The upper finger of a robot claw's jaw is driven, and the lower one has to follow it. This part ties the two together. Datum: midpoint between the two screws in one finger.

- The fingers are flat and parallel, with 57 mm between their inner faces.
- Each has two M3 screws 12.5 mm apart, one pair straight above the other. Nuts, 5.5 mm across flats, go on the inside, held by a spanner.
- The lower finger turns on its own fixed pivot, which may lie a few tenths of a millimetre off, mainly across the finger. It must find that pivot before its screws are tightened.
- The side towards the gripped object must stay open; the outer side is free.
- Load at servo stall: 53 N sideways at the lower screws.
- Light, safe to touch, for dry rooms.
- 4,000 a year, with no dies.

A channel open towards the object gives two flanges for the screws and a web on the free side. I cut the blank by laser from 3 mm 5052-H32, which bends at an inside radius of one thickness, and make two bends on the brake.

The channel is 57 mm high and 20 mm wide. The web's outer face is 8.5 mm from the screws, which leaves 2.75 mm between a nut's flat and the web.

The screw holes are slots, 3.2 mm wide, running across the flange and a little way round the bend. The lower finger can shift across its length to settle on its pivot before the screws are drawn tight; along it, only the screws' play is left.

Two slots of 33.5 × 4 mm in the web save 2.1 g. The screw slots leave the bends as the weakest place, with 13.6 mm of metal across. Even if the upper bend takes the whole moment at servo stall, 53 N × 55.5 mm = 2.94 N m puts about 144 MPa on that section, and 5052-H32 yields at about 190 MPa. In 1.9 mm sheet, with a 4 mm window through each bend, the bracket would weigh 5 g instead of 9 g, but its bends would be too weak: with 9.6 mm across, they would see about 250 MPa even if both fingers stayed square and shared the moment, 53 N × 27.5 mm = 1.46 N m each. I still want the 53 N stall load tried on a sample. The flanges' free corners are rounded to 2 mm, and the blank is tumbled before bending to take the laser's burr off its edges.

The model, in build123d:

```python
"""Jaw bracket. The screws stand on x = 0 and the web lies at +x; z = 0 is half way between the fingers, 28.5 mm from the brief's datum."""

from math import cos, radians, sin
from build123d import *

SHEET = 3  # the bends carry servo stall
BEND_R = SHEET
CORNER_R = 2
M3_CLEAR = 3.2
BRACKET_H, BRACKET_W, BRACKET_PITCH, BRACKET_LIP = 57, 20, 12.5, 4.7
WEB_OUT = 8.5  # screws to the web's outer face, wide enough for a nut beside a bend of one thickness
BRACKET_SLOT_L, BRACKET_SLOT_W, BRACKET_SLOT_PITCH = 33.5, 4, 8
FLANGE_SLOT_IN, FLANGE_SLOT_WRAP = 2.1, 20  # screw slots, from beside the screw to this angle round the bend: the bottom finger finds its pivot in them


def channel_section(height, lip):
    with BuildSketch(Plane.XZ) as section:
        for inset, mode in ((0, Mode.ADD), (SHEET, Mode.SUBTRACT)):
            with Locations((WEB_OUT - inset, 0)):
                RectangleRounded(height, height - 2 * inset, BEND_R + SHEET - inset, align=(Align.MAX, Align.CENTER), mode=mode)
        split(bisect_by=Plane.YZ.offset(-lip))
    return section.sketch


section = channel_section(BRACKET_H, BRACKET_LIP)
bend_x, bend_z, wrap = WEB_OUT - BEND_R - SHEET, BRACKET_H / 2 - BEND_R - SHEET, radians(FLANGE_SLOT_WRAP)
with BuildPart() as bracket:
    extrude(section, amount=BRACKET_W / 2, both=True)
    fillet(bracket.edges().filter_by(Axis.Z).group_by(Axis.X)[0], CORNER_R)
    with BuildSketch(Plane.YZ.offset(WEB_OUT)):
        with GridLocations(BRACKET_SLOT_PITCH, 0, 2, 1):
            SlotOverall(BRACKET_SLOT_L, BRACKET_SLOT_W, rotation=90)
    extrude(amount=-BEND_R - SHEET, mode=Mode.SUBTRACT)
    with BuildSketch():  # the screw slots
        with Locations((-FLANGE_SLOT_IN, 0)):
            with GridLocations(0, BRACKET_PITCH, 1, 2):
                SlotOverall(FLANGE_SLOT_IN + bend_x, M3_CLEAR, align=(Align.MIN, Align.CENTER))
    extrude(amount=BRACKET_H / 2, both=True, mode=Mode.SUBTRACT)
    for k in (-1, 1):  # their outer ends lean with the bend
        with BuildSketch(Plane((bend_x, 0, k * bend_z), x_dir=(cos(wrap), 0, -k * sin(wrap)), z_dir=(sin(wrap), 0, k * cos(wrap)))):
            with GridLocations(0, BRACKET_PITCH, 1, 2):
                SlotOverall(FLANGE_SLOT_IN + bend_x, M3_CLEAR, align=(Align.MAX, Align.CENTER))
        extrude(amount=BEND_R + 2 * SHEET, mode=Mode.SUBTRACT)

result = bracket.part
```
